Two legs hold up the high end of a conveyor. The conveyor ties them together at the top; this part ties them near the floor, so that they stay parallel when their feet are levelled.

- The legs are 50 x 50 x 1.5 mm square tube in 304 stainless, with 3 mm outside corner radii.
- Their facing sides are 240 mm apart. The tie's middle is 280 mm above the floor and on the legs' centre plane.
- It carries no bottles or conveyor weight, only the side force between the legs.
- The floor is washed, so it must not hold water or dirt.
- 60 a year, for a shop that saws and welds tube.

A short length of square tube does this job with two saw cuts. I choose 40 x 40 x 1.5 mm in 304, the legs' own grade and wall, so both sides of the weld heat alike.

The 40 mm section is deliberately smaller than the leg. The leg's flat face is 44 mm wide between its corner radii, so the tube's end sits fully on the flat. That leaves 2 mm of flat on both sides before the leg's corner radius begins, enough for a 1.5 mm fillet weld, as thick as the wall.

The ends are cut square at 240 mm and set the legs' distance in the welding jig. Once welded all round, the legs close both ends and no water gets in. There are no holes, for the same reason.

The part in CadQuery (millimetres):

```python
"""Narrow brace."""

import cadquery as cq

NARROW = 340
LEG = 50
BRACE = 40
LEG_WALL = 1.5


def box_tube(w, h, wall, length):
    """A sawn length of hollow section, centred along z."""
    outer = cq.Workplane("XY").box(w, h, length).edges("|Z").fillet(2 * wall)
    inner = (
        cq.Workplane("XY")
        .box(w - 2 * wall, h - 2 * wall, length)
        .edges("|Z")
        .fillet(wall)
    )
    return outer.cut(inner)


def brace(width):
    return box_tube(BRACE, BRACE, LEG_WALL, width - 2 * LEG)


def make_narrow_brace():
    return brace(NARROW)


result = make_narrow_brace()
```
